- Lets a screw lock a drum's axle to a plastic side frame without squeezing the plastic, which would creep and let go.
- Datum: the frame's outer face, counting inward.
- The frame is 8 mm thick, with a 6.5 mm hole that opens into a slot at 2.8 mm. The sleeve must stay in place while the screw is out.
- The axle's flat steel end, about 8 mm across with an M4 thread in its middle, sits at 3 mm.
- An M4 × 12 socket screw with a 7 mm head comes from outside. Before it is tightened, axle and screw together slide up to 0.35 mm to either side of the hole's centre.
- Tightening gives 1,250 to 1,875 N. The joint must hold the axle sideways against about 50 N.
- Two per machine, 600 a year. Indoor use.

Everything between the screw's head and the axle has to be steel, so the sleeve is turned from free-cutting 11SMnPb30 bar and blackened.

Below the flange it is 3 mm long. Its foot therefore stands 0.2 mm proud of the slot's floor, and the axle meets steel first. It is 6.55 mm across, a light press in the 6.5 mm hole, with a 0.2 mm chamfer to start it. A flange of 8.5 × 1 mm stops it at the outer face and carries the head.

The 4.8 mm bore gives the screw 0.4 mm to each side, just over the 0.35 mm it needs. More would cost bearing area. As it is, 1,875 N makes 92 MPa under the head (20.4 mm²) and about 160 MPa on the foot (11.6 mm²). At the lowest tension, with a friction of 0.15, the foot grips with 1,250 × 0.15 = 188 N.

CAD program (CadQuery, mm):

```python
"""Clamp sleeve. Its flange stands on the frame's outer face, z = 0; the axle's end slides on its foot."""

import cadquery as cq

FRAME_T = 8
AXLE_SEAT = 5
CLAMP_SEAT, CLAMP_TIGHT, CLAMP_BORE, CLAMP_LEAD = 6.5, 0.05, 4.8, 0.2  # the axle screw clamps a steel sleeve, and no plastic
CLAMP_D, CLAMP_L, CLAMP_FLANGE_D, CLAMP_FLANGE = CLAMP_SEAT + CLAMP_TIGHT, FRAME_T - AXLE_SEAT, 8.5, 1

sleeve = (
    cq.Workplane("XY")
    .circle(CLAMP_D / 2)
    .extrude(-CLAMP_L)
    .faces("<Z")
    .edges()
    .chamfer(CLAMP_LEAD)
)
flange = cq.Workplane("XY").circle(CLAMP_FLANGE_D / 2).extrude(CLAMP_FLANGE)
bore = (
    cq.Workplane("XY", origin=(0, 0, -CLAMP_L))
    .circle(CLAMP_BORE / 2)
    .extrude(CLAMP_L + CLAMP_FLANGE)
)

result = sleeve.union(flange).cut(bore)
```
